Needed: the base of a small servo, closing the room under its circuit board. Heights are from the servo's underside, x and y from its middle.

- The case above ends at z = 4.6, where its draft has brought it from 40 × 20 down to 39.65 × 19.65 mm with R1.1 corners. Tongues 0.55 mm thick and 0.7 mm deep hang from it, outer faces at y = ±9.41 (30 mm long) and x = ±19.41 (10 mm long, broken at +x for the lead outlet).
- Four 2 mm screws on 35.4 × 15 clamp it from below. Heads are 3.5 mm across and 1.25 mm high, bear at z = 1.3 and may not stand out.
- The board's underside is at z = 3.7. The board is 36 × 17 mm, from x = -18.5 to 17.5, with its corners cut away to 2.3 mm from the screws' axes. It must not flex when the plug is pulled. Ribs on the case, at x = 4, end 0.15 mm above its edges. Soldered joints hang to z = 2.5 along its middle, and the motor's tags to z = 2.9 at x = -8.25, y = ±5.5.
- At the +x end a soft lead outlet has a neck 5.2 mm wide, from z = 1.6 up, made for a 1.2 mm wall.
- It will see dust, grass and knocks.
- Quantity: 50,000 a year.

This is a shallow tray with clamped corners, and PA6-GF30 moulded with a 1.2 mm skin suits both the knocks and the volume. A single core forms the whole inside.

Each corner is recessed 1.3 mm, so a 1.25 mm screw head stays just inside the base. A 4 mm boss above each recess carries the clamp force straight up to the case at z = 4.6.

Rebates along the rim take the tongues with 0.1 mm a side. The overlap makes dust turn a corner, and leaves about 0.5 mm of wall outside it. The rim stands 0.18 mm proud of the case all round.

Six ledges, three a side, rise to 0.15 mm under the board's edges. They stop it bending down any further, as the case's ribs do upward, without preloading its joints. They start 7.7 mm from the centreline, clear of the solder in the middle and of the motor's tags.

The end wall has a 5.2 mm notch down to z = 1.6. It is open at the top, so it slides up over the lead outlet, and the case above traps the outlet.

The model, in CadQuery:

```python
"""Bottom cover."""

import math
import cadquery as cq

LENGTH = 40
WIDTH = 20
LOWER_SEAM, UPPER_SEAM = 4.6, 24.8
CORNER_R, EDGE_R = 1.3, 0.5
WALL, RIB, ROOT_R = 1.2, 1, 0.3
DRAFT = 0.5
SLIP = 0.05
SCREW_GRID = (35.4, 15)
SCREW_CLEAR_D = 2.2
SCREW_BOSS_D = 4
DECK_T, CASE_WALL = 1.8, 1.3
TONGUE_T, TONGUE_H, TONGUE_SPANS = 0.55, 0.7, (30, 10)
BOARD_RIB_X = 4
LEDGE_Y = 7.7
BOARD_PLAY = 0.15
DECK_Z = UPPER_SEAM - DECK_T
RECESS, RECESS_H, RECESS_R, BASE_EDGE_R = 4.4, 1.3, 1.5, 0.3
LEDGE_XS = (-12.5, BOARD_RIB_X, 12.5)
MOTOR_L = 18
BOARD_T = 0.8
PAD_T = 0.5
BOARD_TOP = DECK_Z - MOTOR_L - PAD_T
BOARD_Z = BOARD_TOP - BOARD_T
NECK_W = 5.2
NECK_Z = 1.6
SCREW_SPOTS = [(i * SCREW_GRID[0] / 2, j * SCREW_GRID[1] / 2) for i in (-1, 1) for j in (-1, 1)]


def level(z):
    return cq.Workplane("XY", origin=(0, 0, z))


def lean(height, angle=DRAFT):
    return height * math.tan(math.radians(angle))


def peg(spots, d, root, end, draft=DRAFT):
    """Round bosses, d across at the height root and drafted toward the height end."""
    height = abs(end - root)
    cone = cq.Solid.makeCone(
        d / 2,
        d / 2 - lean(height, draft),
        height,
        cq.Vector(0, 0, 0),
        cq.Vector(0, 0, 1 if end > root else -1),
    )
    return level(root).pushPoints(spots).eachpoint(lambda loc: cone.moved(loc), True)


def seam_tongues(grow=0):
    """The tongues of the lower seam, between the screw tubes; with grow, the rebates that take them."""
    inset = CASE_WALL - lean(DECK_Z - LOWER_SEAM)
    side_y = WIDTH / 2 - inset + TONGUE_T / 2
    end_x = LENGTH / 2 - inset + TONGUE_T / 2
    thickness = TONGUE_T + 2 * grow
    return (
        cq.Sketch()
        .push([(0, -side_y), (0, side_y)])
        .rect(TONGUE_SPANS[0] + 2 * grow, thickness)
        .reset()
        .push([(-end_x, 0), (end_x, 0)])
        .rect(thickness, TONGUE_SPANS[1] + 2 * grow)
        .reset()
        .push([(LENGTH / 2, 0)])
        .rect(WIDTH / 2, NECK_W - 4 * grow, mode="s")
        .reset()
    )


def base_skin():
    """The bottom cover's outside: a rim, and a cross-shaped sole that leaves four corner recesses."""
    outline = cq.Sketch().rect(LENGTH, WIDTH).vertices().fillet(CORNER_R).reset()
    rim = (
        level(LOWER_SEAM)
        .placeSketch(outline)
        .extrude(RECESS_H - LOWER_SEAM, taper=DRAFT)
        .faces("<Z")
        .edges()
        .fillet(EDGE_R)
    )
    cross = (
        cq.Sketch()
        .rect(LENGTH, WIDTH)
        .rarray(LENGTH, WIDTH, 2, 2)
        .rect(2 * RECESS, 2 * RECESS, mode="s")
        .reset()
        .vertices(
            cq.selectors.BoxSelector(
                (1 - LENGTH / 2, 1 - WIDTH / 2, -1), (LENGTH / 2 - 1, WIDTH / 2 - 1, 1)
            )
        )
        .fillet(RECESS_R)
        .reset()
    )
    skin = (
        level(LOWER_SEAM)
        .placeSketch(cross)
        .extrude(-LOWER_SEAM, taper=DRAFT)
        .faces("<Z")
        .edges("<X or >X")
        .fillet(RECESS_H)
        .faces("<Z")
        .edges("<Y or >Y")
        .fillet(BASE_EDGE_R)
    )
    return skin.union(rim)


def base_room():
    """The room under the board, round the recesses, screw bosses and board ledges."""
    room = (
        level(LOWER_SEAM)
        .rect(LENGTH - 2 * WALL, WIDTH - 2 * WALL)
        .extrude(WALL - LOWER_SEAM, taper=DRAFT)
    )
    # Recess walls and ledges are drawn at their wider feet
    spread = lean(RECESS_H + RIB, 1)
    foot = 2 * (RECESS + RIB + spread)
    corners = (
        cq.Sketch()
        .rarray(LENGTH, WIDTH, 2, 2)
        .rect(foot, foot)
        .reset()
        .vertices()
        .fillet(RECESS_R + RIB + spread)
        .reset()
    )
    recesses = level(0).placeSketch(corners).extrude(RECESS_H + RIB, taper=1)
    spread = lean(BOARD_Z, 1)
    ledges = (
        level(-BOARD_PLAY)
        .pushPoints([(x, j * WIDTH / 2) for x in LEDGE_XS for j in (-1, 1)])
        .rect(RIB + 2 * spread, WIDTH - 2 * LEDGE_Y + 2 * spread)
        .extrude(BOARD_Z, taper=1)
    )
    return (
        room.cut(recesses)
        .cut(peg(SCREW_SPOTS, SCREW_BOSS_D, LOWER_SEAM, WALL, -1))
        .cut(ledges)
        .faces("<Z")
        .edges()
        .fillet(ROOT_R)
    )


# Room, seam rebates, notch for the strain relief and screw holes
rebates = (
    level(LOWER_SEAM)
    .placeSketch(seam_tongues(2 * SLIP))
    .extrude(-TONGUE_H - 2 * SLIP, taper=1)
)
notch_h = LOWER_SEAM - NECK_Z
notch = (
    level(LOWER_SEAM)
    .center(LENGTH / 2, 0)
    .rect(4 * WALL + 2 * lean(notch_h), NECK_W + 2 * lean(notch_h))
    .extrude(-notch_h, taper=DRAFT)
)
cover = (
    base_skin()
    .cut(base_room())
    .cut(rebates)
    .cut(notch)
    .cut(peg(SCREW_SPOTS, SCREW_CLEAR_D, RECESS_H, LOWER_SEAM, -DRAFT))
)

result = cover
```
